Upper half of a drone's tail, over a 52 V power board. Origin: centre line, at the battery's rear face, level with the frame's rim; x runs rearward.

- Frame: M4 threaded pillars at x 72 and 120, y ±88, tops at height 0. Foam 8 mm wide lies on the rim, its outer edge at x 6 and y ±160, and runs back to x 75; it works at 4 mm thick. At the sides the rim itself spans only y 153 to 158.
- Corner seals: foam pads 15 mm thick on the frame's rear face at x 75, y ±107 to ±157, up to height 4. They work at 11 mm thick, against the cover.
- Arm hinges: beside the frame from y ±158 outward, x 5 to 78, up to height 0.
- Lower shell: meets the cover behind x 86. Its edge is at −13 with a 1 mm soft bead, reaching x 145 and y ±168, rear corners cut by 34 mm.
- Battery plug: drops in vertically at x 0 to 37, y ±52. Around its socket is a rubber face at height 4, out to x 46, y ±61.
- Two satellite antennas, 37 mm across on M10 studs, level, at x 45, y ±136, height 35.

Sun, rain, hose washing; the board must not set it alight. 20,000 a year.

A large thin shell at this volume is an injection moulding. I choose PC-ABS of V0 grade because it encloses the power board. Plain PC-ABS grows brittle in the sun, so the grade must be UV-stabilised too, with an f1 rating to UL 746C.

The wall is 2.2 mm, and the outer edges are rounded to 9 mm. Everything draws vertically, so the tool needs no moving sides. The antennas stand on two tapered towers, 50 mm across at the top, which lift them above the rest of the cover and give each stud a level face with a 10.4 mm hole.

The plug has a walled well of its own, with 4 mm of room at its sides and back. The well's foot comes down to height 3.5, and so does the front brim beside it, out to the rubber's end at y ±61: they squeeze the socket's rubber face by 0.5 mm. At height 4 they would only touch it, and water that follows the plug could creep into the tail. Four narrower wells bring the M4 screws down to the pillars, with 2.5 mm under each head.

Over the frame the cover ends in a flat brim at height 4, which presses the foam at the front. At the sides the shell's own edge begins outside y 160, 2 mm beyond the rim, so it can't nip the foam there and a hose would get water in. A rib 1.3 mm thick at its foot therefore comes down from the roof to height 4 at y ±155.6, from the front wall to x 86. Behind x 75 the foam has ended and the corner seals' tops are only level with such a foot, so from x 74 back it reaches down to height 2 and presses into them. Inside the antenna towers the rib runs up to their tops, so that no water passes over it. The shell outside this rib is cored to 2.2 mm.

Behind the frame, a wall at x 86 presses the corner seals, and the edge drops to −12.4, which squeezes the bead from 1 mm to 0.6. At −12 it would only touch the bead, and the seam would not be tight.

The model, in build123d:

```python
"""Tail cover, in the aircraft's axes: x runs forward, and the brief's origin lies at (-196, 0, 561)."""

import math
from collections import defaultdict
from build123d import *

FRONT, REAR = 1, -1
BOTH = (1, -1)
FRAME_X0 = 202
FRAME_ABOVE = 32
PILLARS = [(x, s * 88) for x in (268, 316) for s in BOTH]  # carry both shells
SOCKET_X = 213
PLUG_WELL = (24, 56)
ARM_Z = {FRONT: 425, REAR: 529}
SHELL_WALL, SHELL_ROUND = 2.2, 9
SEAL_GAP = 4
SEAM_GAP = 0.6  # squeezes the lower shell's bead, which is 1 high
PLUG_GAP = 3.5  # squeezes the rubber round the battery's socket, which is 4 high
BRIM_Y = 160
RIB_Y, RIB_T, RIB_FOOT = 155.6, 1.3, 2  # ribs over the frame's side rims; their lowest feet stand 2 above the frame
TAIL_SEAM = 548
TAIL_TOP = [(520, -342, -199, 169, 34, 12), (558, -340, -201, 167, 34, 12), (578, -320, -204, 154, 28, 10)]
TAIL_HUMP = [(525, -338, -203, 74, 8, 8), (591, -324, -207, 56, 8, 8)]
HINGE_NOTCH_X, LEG_NOTCH_Y = 282, 106
RTK_X, RTK_Y, RTK_Z = -241, 136, 596
COVE = 1.1
CUT = Mode.SUBTRACT
ACROSS = Plane((0, 0, 0), (1, 0, 0), (0, -1, 0))  # sketches in x and z; heights run toward -y


def sin(angle):
    return math.sin(math.radians(angle))


def tan(angle):
    return math.tan(math.radians(angle))


def rect(x0, x1, y0, y1):
    (x0, x1), (y0, y1) = sorted((x0, x1)), sorted((y0, y1))
    return [(x0, y0), (x1, y0), (x1, y1), (x0, y1)]


def octagon(x0, x1, half, cut0, cut1=None, crown=0):
    """A rectangle with its corners cut at 45 degrees; crown points both ends, for draft across."""
    cut1 = cut1 or cut0
    tip = [(x1 + (half - cut1) * tan(crown), 0)] if crown else []
    heel = [(x0 - (half - cut0) * tan(crown), 0)] if crown else []
    side = [(x1, half - cut1), (x1 - cut1, half), (x0 + cut0, half), (x0, half - cut0)]
    return tip + side + heel + [(x, -y) for x, y in reversed(side)]


def outline(points, radius=0, inset=0):
    """A polygon with rounded corners (a third number is that corner's own radius), drawn inset inside its points."""
    corners = [Vector(p[0], p[1]) for p in points]
    sense = math.copysign(1, sum(a.cross(b).Z for a, b in zip(corners, corners[1:] + corners[:1])))
    arcs = []
    for k, corner in enumerate(corners):
        before, after = (corner - corners[k - 1]).normalized(), (corners[(k + 1) % len(corners)] - corner).normalized()
        turn = sense * math.atan2(before.cross(after).Z, before.dot(after))
        inward = Vector(0, 0, sense).cross(before + after).normalized()
        corner += inward * inset / math.cos(turn / 2)
        r = points[k][2] if len(points[k]) > 2 else radius
        r = max(r - inset * math.copysign(1, turn), 0.3) if r else 0
        run, rise = r * abs(math.tan(turn / 2)), math.copysign(r / math.cos(turn / 2) - r, turn)
        arcs.append((corner - before * run, corner + inward * rise, corner + after * run))
    edges = []
    for arc, following in zip(arcs, arcs[1:] + arcs[:1]):
        if (arc[0] - arc[2]).length > 1e-6:
            edges.append(Edge.make_three_point_arc(*arc))
        edges.append(Edge.make_line(arc[2], following[0]))
    return Face(Wire(edges))


def stack(sections, plane=Plane.XY, mode=Mode.ADD):
    """A ruled loft through (height, sketch) pairs."""
    loft([plane.offset(z) * sketch for z, sketch in sections], ruled=True, mode=mode)


def prism(points, radius, z0, z1, draft=0, plane=Plane.XY, mode=Mode.ADD, inset=0):
    """An outline extruded from z0 to z1, narrowing by the draft angle."""
    if draft:
        stack([(z0, outline(points, radius, inset)), (z1, outline(points, radius, inset + abs(z1 - z0) * tan(draft)))], plane, mode)
    else:
        extrude(plane.offset(z0) * outline(points, radius, inset), z1 - z0, dir=plane.z_dir, mode=mode)


def turned(profile, place=Location(), mode=Mode.ADD):
    """A profile of (radius, height) revolved about the z of place."""
    add(place * Solid.revolve(ACROSS * outline(profile), 360, Axis.Z), mode=mode)


def post(x, y, d, z0, z1, draft=0, plane=Plane.XY, mode=Mode.ADD):
    """A round boss or hole of diameter d at z0, narrowing toward z1."""
    turned([(0, z0), (d / 2, z0), (d / 2 - abs(z1 - z0) * tan(draft), z1), (0, z1)], Location(plane) * Pos(x, y), mode)


def trim(place):
    """Takes away all that lies on the +z side of place."""
    add(place * Pos(-1000, -1000) * Solid.make_box(2000, 2000, 1000), mode=CUT)


def coves(piece, radius=COVE, where=lambda middle: True):
    """Rounds a moulding's sharp inside corners, all or those whose middles are picked."""
    sides = defaultdict(list)
    for face in piece.faces():
        for edge in face.edges():
            sides[edge].append((face.normal_at(edge @ 0.5), edge % 0.5))
    hollow = [edge for edge, pair in sides.items() if pair[0][0].cross(pair[-1][0]).dot(pair[0][1]) < -sin(5)]
    fillet([edge for edge in hollow if where(edge @ 0.5)], radius)


def hull_core(rows, radius, crown=0):
    heights = [rows[0][0] + radius, *(row[0] for row in rows[1:-1]), rows[-1][0] - radius]
    return [(z, octagon(x0 + radius, x1 - radius, half - radius, cut0, cut1, crown)) for z, (_, x0, x1, half, cut0, cut1) in zip(heights, rows)]


def hull(rows, radius, wall=0, crown=0):
    """A faceted body with all edges rounded; with a wall, the room inside it."""
    with BuildPart() as body:
        stack([(z, outline(points)) for z, points in hull_core(rows, radius, crown)])
        offset(amount=radius - wall, kind=Kind.ARC)
    return body.part


DOWN = Rot(180, 0, 0)


def screw_wells(end, seat, outward, wall):
    """Wells that bring a shell's screws down to the frame's pillars; with a wall, the room they take inside it."""
    for x, y in PILLARS:
        post(end * x, y, 9 + 2 * wall, seat + outward * (0 if wall else 2.5), seat + outward * 70, -1, mode=CUT)


def off_screw_seats(point):
    return all(math.hypot(abs(point.X) - x, point.Y - y) > 5 for x, y in PILLARS)


def well_feet(end, seat):
    """The feet of a cover's two inner wells, which reach down past its hinge notch."""
    for x, y in PILLARS[:2]:
        turned([(0, seat), (6.7, seat), (6.7 + 8 * tan(1), seat + 8), (4.5 + 5.5 * tan(1), seat + 8), (4.5, seat + 2.5), (0, seat + 2.5)], Pos(end * x, y))


def well_holes(end, seat):
    for x, y in PILLARS:
        post(end * x, y, 4.5, seat - 3, seat + 3, mode=CUT)


def brim(end):
    """The flat of a cover that presses the foam on the frame's rim."""
    z = ARM_Z[end] + FRAME_ABOVE + SEAL_GAP
    prism(rect(end * FRAME_X0, end * (HINGE_NOTCH_X + 3), -BRIM_Y, BRIM_Y), 2, z, z + SHELL_WALL, 3)
    screw_wells(end, z - SEAL_GAP, 1, 0)


def hinge_notch(end, seam):
    z = ARM_Z[end] + FRAME_ABOVE + SEAL_GAP
    prism(rect(end * 150, end * HINGE_NOTCH_X, -200, 200), 0, seam, z, 0.55)


def notch_walls(end, seam):
    """Taken from a cover's room, they leave the walls that the corner seals press on."""
    for s in BOTH:
        prism(rect(end * (HINGE_NOTCH_X - 0.1), end * (HINGE_NOTCH_X + 1.6), s * (LEG_NOTCH_Y - 2), s * 200), 0, seam, seam + 120, -0.55, mode=CUT)


def side_rib(side, x):
    """The foot of a rib that presses the seals at the frame's side, from the wall behind the frame forward to x."""
    return rect(-HINGE_NOTCH_X - 0.5, x, side * (RIB_Y - RIB_T / 2), side * (RIB_Y + RIB_T / 2))


def off_side_ribs(point):
    return point.X < -HINGE_NOTCH_X or abs(abs(point.Y) - RIB_Y) > 1


def tail_top_body(wall):
    with BuildPart() as body:
        add(hull(TAIL_TOP, SHELL_ROUND, wall))
        add(hull(TAIL_HUMP, SHELL_ROUND, wall))
        for s in BOTH:
            turned([(0, 540), (29.5 - wall, 540), (25 - wall, RTK_Z - wall, 4 - wall), (0, RTK_Z - wall)], Pos(RTK_X, s * RTK_Y))
        screw_wells(REAR, ARM_Z[REAR] + FRAME_ABOVE, 1, wall)
    return body.part


seat = ARM_Z[REAR] + FRAME_ABOVE
well = rect(-SOCKET_X - PLUG_WELL[0], -150, -PLUG_WELL[1], PLUG_WELL[1])  # the battery's plug comes down in it
with BuildPart() as cover:
    add(tail_top_body(0))
    brim(REAR)
    with BuildPart(mode=CUT):
        add(tail_top_body(SHELL_WALL))
        prism(well, 5, seat, 600, -1, mode=CUT, inset=-SHELL_WALL)
        notch_walls(REAR, TAIL_SEAM)
        for s in BOTH:
            prism(side_rib(s, -150), 0, seat + RIB_FOOT, 600, -0.55, mode=CUT)
    trim(Pos(0, 0, TAIL_SEAM + SEAM_GAP) * DOWN)
    with BuildPart(mode=CUT):
        hinge_notch(REAR, TAIL_SEAM)
        prism(rect(-SOCKET_X - PLUG_WELL[0] - 5, -150, -PLUG_WELL[1] - 5, PLUG_WELL[1] + 5), 0, seat + PLUG_GAP, 600, -1, mode=CUT)  # over the socket's rubber, well and brim reach lower
    prism(well, 5, seat, 600, -1, mode=CUT)
    prism(rect(3 - SOCKET_X - PLUG_WELL[0], -150, -70, 70), 0, TAIL_TOP[-1][0], 600, -1, mode=CUT)  # the hump ends where the well would leave a feather of it
    well_feet(REAR, seat)
    coves(cover, where=lambda p: off_screw_seats(p) and off_side_ribs(p) and not -0.1 < p.Z - seat - SEAL_GAP < SHELL_WALL + 0.1)  # the brim is narrower than a cove; the ribs' roots stay square
    for s in BOTH:  # behind the foam the ribs press into the corner seals
        prism(side_rib(s, -270), 0, seat + RIB_FOOT, seat + SEAL_GAP + 1, -0.55)
    well_holes(REAR, seat)
    for s in BOTH:
        post(RTK_X, s * RTK_Y, 10.4, RTK_Z - 4, RTK_Z + 1, mode=CUT)

result = cover.part
```
